Under the tail of a robotic mower, this cover keeps the battery in and water out.

Datum: the body's underside at z=0, z up; x and y from the middle of the rear axle, tail toward +y, mm.
- Recess: 158.6×69.6, radius 12.3, centre (0,29.5), 3.5 deep, plus a Ø16.6 round at (-61,-5).
- Battery bay: 102×24, centre (0,37). Foam 2 thick surrounds it in a rebate that leaves 1.4.
- Screws 3.9 mm at (±18,3), (66,3), (-61,-5), (±18,56.5), (±66,56.5).
- The body has skid ribs, 2 wide and 5 deep, at a pitch of 28.5 from x=0; they should continue across.
- Just ahead of the recess the body has a low ramp, 1.5 deep; the round at (-61,-5) cuts into it.
- The pack weighs 320 g and is held down by a squeezed foam pad.
- The tail scrapes over kerbs and roots; hose spray.
- Opened with a screwdriver, perhaps every few years.

Scraping and spray set the form. The door fills its recess, 3.5 mm thick and about 0.4 mm smaller all round, so no edge stands out to catch.

It screws down hard on the body itself. The rebate then sets the foam's squeeze at 30%, whatever the torque on the screws. Eight screws surround the bay closely enough to hold a flat plate against the foam. Their heads sit in counterbores 1.5 mm deep, with 2 mm of plate left under them; the heads stand up to 1.7 mm proud. The ribs, which stand 5 mm proud, keep the ground off the rear four. The front four lie where the ribs only begin, or ahead of them; there the body's ramp meets a kerb or root first, but at 1.5 mm it is 0.2 mm shallower than the heads, and the ear's recess cuts its crest away. So the heads can still be scuffed, most of all the one in the ear. The door as drawn misses this: each of the front four counterbores must get a sloping collar, 2 mm high and no wider at its foot than the ear.

Five ribs continue the body's pattern and stiffen the plate against the pack. Each is ramped at its front, so a root slides under instead of hooking. The single round ear lets the door fit only one way. PP-GF30 is tough, stiff and unaffected by water; the moulding needs no side movement.

The part in FreeCAD (millimetres):

```python
"""Battery door."""

import math

import FreeCAD as App
import Part
from FreeCAD import Vector

DRAFT = 1
BIG = 3.9  # thread-forming screws
CLEAR = {BIG: 4.5}
DOOR, DOOR_SCREWS = (158, 69, 12, 0, 29.5), [(18, 3), (-18, 3), (66, 3), (-61, -5), (18, 56.5), (-18, 56.5), (66, 56.5), (-66, 56.5)]
COVER_THICK = 3.5
COVER_SINK = 1.5
RIB_PITCH, RIB_STARTS, RIB_HEIGHT = 28.5, (0, 0, 22, 14), 5


def tan(degrees):
    return math.tan(math.radians(degrees))


def oblong(width, length, r, x, y, z, grow=0.0):
    """The wire round a rectangle with rounded corners at height z, grown outward."""
    dx, dy = width / 2 - r, length / 2 - r
    runs = []
    for i, j, start in ((1, -1, -90), (1, 1, 0), (-1, 1, 90), (-1, -1, 180)):
        centre = Vector(x + i * dx, y + j * dy, z)
        angles = [math.radians(start + turn) for turn in (0, 45, 90)]
        runs.append([centre + Vector(math.cos(a), math.sin(a), 0) * (r + grow) for a in angles])
    edges = []
    for run, following in zip(runs, runs[1:] + runs[:1]):
        edges.append(Part.Arc(*run).toShape())
        edges.append(Part.LineSegment(run[-1], following[0]).toShape())
    return Part.Wire(edges)


def drafted(size, root, end, grow=0.0, draft=DRAFT):
    """A prism that has the outline's size at z = end and widens toward z = root."""
    wide = grow + abs(end - root) * tan(draft)
    return Part.makeLoft([oblong(*size, root, wide), oblong(*size, end, grow)], True, True)


def post(x, y, root, end, d, draft=DRAFT):
    """A round boss of diameter d at z = end, which widens downward to z = root."""
    length = end - root
    return Part.makeCone(d / 2 + length * tan(draft), d / 2, length, Vector(x, y, root))


def door_shape(root, end, grow):
    x, y = DOOR_SCREWS[3]
    return drafted(DOOR, root, end, grow).fuse(post(x, y, root, end, 16 + 2 * grow))


def rib_places():
    return [(side * k * RIB_PITCH, start) for k, start in enumerate(RIB_STARTS) for side in ((1, -1) if k else (1,))]


def skid(x, start, end, top):
    """One of the ribs under the door, ramped at its front."""
    points = [(start - 8, 0.5), (start + 6, -RIB_HEIGHT), (130, -RIB_HEIGHT), (130, 10), (start - 8, 10)]
    side_view = Part.makePolygon([Vector(-400, y, z) for y, z in points + points[:1]])
    ramp = Part.Face(side_view).extrude(Vector(800, 0, 0))
    size = (2, end - start + 10, 0.8, x, (start + end - 10) / 2)
    return drafted(size, top, -RIB_HEIGHT - 1, draft=0.6).common(ramp)


def counterbores(places):
    bores = []
    for x, y in places:
        bores.append(Part.makeCylinder(CLEAR[BIG] / 2, 2 * COVER_THICK + 2, Vector(x, y, -COVER_THICK - 1)))
        bores.append(Part.makeCylinder(4.6, 2 * COVER_SINK, Vector(x, y, -COVER_SINK)))
    return bores


door = door_shape(0, COVER_THICK, -0.1)
door = door.fuse([skid(x, start + 4, DOOR[4] + DOOR[1] / 2 - 0.4, 1) for x, start in rib_places() if abs(x) < DOOR[0] / 2])
door = door.removeSplitter()
door = door.cut(counterbores(DOOR_SCREWS)).removeSplitter()

result = door
Part.show(result)
```
